- Encloses the encoder behind a servo motor and carries its two cable receptacles.
- Datum: shaft axis and front joint face; z rearward, y up.
- Motor end: spigot 53.4 × 1.5 high. Four M3 screws on a 50.4 square run through from the rear cover, which is 57.5 square.
- Encoder: 40 across to z = 22, two ears reaching 26.5 radius at 45° and 225°.
- Receptacles on top at x = ±14.5, z = 16.2: flanges 26 square, necks 15.8, M2.5 screws on a 20.6 square entering 5.3. Inserts hang 5 below the flange.
- Protective earth: one M3 screw with two lugs, reachable from the rear, on bare metal.
- Width up to 58; top up to 45 above the axis.
- Dust and drips, about 100 °C.
- 3,000 a year.

Seen along the shaft, everything here is one profile: thin walls, four screw bosses, a thick roof and an earth rib. Extruded 6063 gives all of it from a cheap die, where a casting would need a costly one. Lengths of 31.5 mm are sawn off, milled and anodised black.

Walls are 3.5 mm. The roof is 11 mm thick, so the M2.5 holes, drilled 7.5 mm deep, stay blind and cannot leak. Its top lies 36.25 mm above the axis. Two 26 mm flanges at 29 mm centres take 55 of the 57.5 mm width.

A 53.5 mm bore, 2 mm deep, fits over the motor's spigot. The earth rib is milled back 7 mm from the rear and kept bare, so screw and lugs lie under the cover, and the M3 thread goes 8 mm into it. The receptacle bores are 16 mm, with a small countersink to lead the necks in.

Anodising insulates, and with only the rib kept bare it would also cover the roof under the receptacles. Their metal shells, which can be touched, would then have no sure path to earth, and one of them carries the 340 V motor phases. So both flange seats, 26 mm square, are masked before anodising too, and the shells are screwed down on bare metal. The masks also cover the eight M2.5 holes, whose threads stay bare.

The model, in CadQuery:

```python
"""Encoder housing."""

from math import cos, radians, sin, tan
import cadquery as cq

FRAME = 57.5
HALF = FRAME / 2
CORNER_R = 3
FRONT_BELL_L = 16
STACK_L = 80
REAR_BELL_L = 15.3
HOUSING_L, HOUSING_H = 31.5, 65
STACK_AT = FRONT_BELL_L
HOUSING_AT = STACK_AT + STACK_L + REAR_BELL_L
LEAD_IN = 0.4
M3 = 3
M3_CLEAR = 3.4
M2_5 = 2.5
COVER_PITCH = 50.4
REGISTER_D = 53.5
HOUSING_TOP, HOUSING_EDGE_R = HOUSING_H - HALF, 0.4
HOUSING_WALL, SCREW_BOSS, BOSS_R, BOSS_ROOT_R = 3.5, 7.5, 2.5, 1
HOUSING_REGISTER = 2
EARTH_XY, EARTH_RIB_W, EARTH_SUNK = (21.75, -13.5), 7, 7
EARTH_THREAD, EARTH_DRILLED = 8, 10
SOCKETS_AT, SOCKET_SPAN = 127.5, 29
SOCKET_PITCH = 20.6
SOCKET_HOLE, SOCKET_HOLE_DEPTH, SOCKET_THREAD, SOCKET_DRILLED = 16, 16, 6, 7.5


def polar(r, angle):
    return r * cos(radians(angle)), r * sin(radians(angle))


def turned(x, y, angle):
    c, s = polar(1, angle)
    return x * c - y * s, x * s + y * c


def four_ways(points):
    """The points, with any radius that they carry, repeated at each quarter turn."""
    return [(*turned(x, y, 90 * k), *rest) for k in range(4) for x, y, *rest in points]


COVER_HOLES = four_ways([(COVER_PITCH / 2, COVER_PITCH / 2)])
FLANGE_HOLES = four_ways([(SOCKET_PITCH / 2, SOCKET_PITCH / 2)])
SOCKET_CENTRES = [(-SOCKET_SPAN / 2, 0), (SOCKET_SPAN / 2, 0)]  # feedback, power
SOCKET_SCREWS = [(cx + x, y) for cx, _ in SOCKET_CENTRES for x, y in FLANGE_HOLES]
ROOM, BOSS = HALF - HOUSING_WALL, HALF - SCREW_BOSS
SQUARE_OUTLINE = four_ways([(HALF, HALF, CORNER_R)])
HOUSING_OUTLINE = [(HALF, HOUSING_TOP, HOUSING_EDGE_R), (-HALF, HOUSING_TOP, HOUSING_EDGE_R), *SQUARE_OUTLINE[2:]]
WINDOW_OUTLINE = four_ways([(ROOM, BOSS, BOSS_ROOT_R), (BOSS, BOSS, BOSS_R), (BOSS, ROOM, BOSS_ROOT_R)])
RIB_TIP, RIB_LOW, RIB_HIGH = EARTH_XY[0] - EARTH_RIB_W / 2, EARTH_XY[1] - EARTH_RIB_W / 2, EARTH_XY[1] + EARTH_RIB_W / 2
ROOM_OUTLINE = WINDOW_OUTLINE + [(ROOM, RIB_LOW, BOSS_ROOT_R), (RIB_TIP, RIB_LOW, BOSS_R), (RIB_TIP, RIB_HIGH, BOSS_R), (ROOM, RIB_HIGH, BOSS_ROOT_R)]


def prism(corners, height):
    """A prism on z = 0 through corners (x, y, radius)."""
    body = cq.Workplane("XY").polyline([corner[:2] for corner in corners]).close().extrude(height)
    for x, y, radius in corners:
        body = body.edges(cq.selectors.NearestToPointSelector((x, y, height / 2))).fillet(radius)
    return body


def revolved(points):
    """A half section through points (radius, z), revolved about z."""
    return cq.Workplane("XZ").polyline(points).close().revolve(360, (0, 0), (0, 1))


def tapped_hole(d, pitch, thread, drilled):
    """The room of a blind tapped hole, from z = 0 down to the drill's point."""
    core = (d - pitch) / 2
    return revolved([(0, 0), (0, -drilled - core * tan(radians(20))), (core, -drilled), (core, -thread), (d / 2, -thread), (d / 2, 0)])


SOCKET_PLANE = cq.Plane(origin=(0, HOUSING_TOP, SOCKETS_AT - HOUSING_AT), xDir=(1, 0, 0), normal=(0, 1, 0))

housing = prism(HOUSING_OUTLINE, HOUSING_L).cut(prism(ROOM_OUTLINE, HOUSING_L))

# the earth rib is cut back, so that lug and screw lie under the cover
housing = housing.cut(prism(WINDOW_OUTLINE, EARTH_SUNK).translate((0, 0, HOUSING_L - EARTH_SUNK)))

register = REGISTER_D / 2
housing = housing.cut(
    revolved([(0, 0), (register + LEAD_IN, 0), (register, LEAD_IN), (register, HOUSING_REGISTER), (0, HOUSING_REGISTER)])
)
housing = housing.cut(cq.Workplane("XY").pushPoints(COVER_HOLES).circle(M3_CLEAR / 2).extrude(HOUSING_L))
housing = housing.cut(
    tapped_hole(M3, 0.5, EARTH_THREAD, EARTH_DRILLED).translate((*EARTH_XY, HOUSING_L - EARTH_SUNK))
)

# both flange seats, 26 square, are masked before anodising: they earth the receptacle shells
housing = (
    housing.copyWorkplane(cq.Workplane(SOCKET_PLANE))
    .pushPoints(SOCKET_CENTRES)
    .cskHole(SOCKET_HOLE, SOCKET_HOLE + 2 * LEAD_IN, 90, depth=SOCKET_HOLE_DEPTH)
)
socket_screw = tapped_hole(M2_5, 0.45, SOCKET_THREAD, SOCKET_DRILLED).val()
housing = housing.cut(
    cq.Workplane(SOCKET_PLANE)
    .pushPoints(SOCKET_SCREWS)
    .eachpoint(lambda loc: socket_screw.moved(loc), useLocalCoordinates=True)
)

result = housing
```
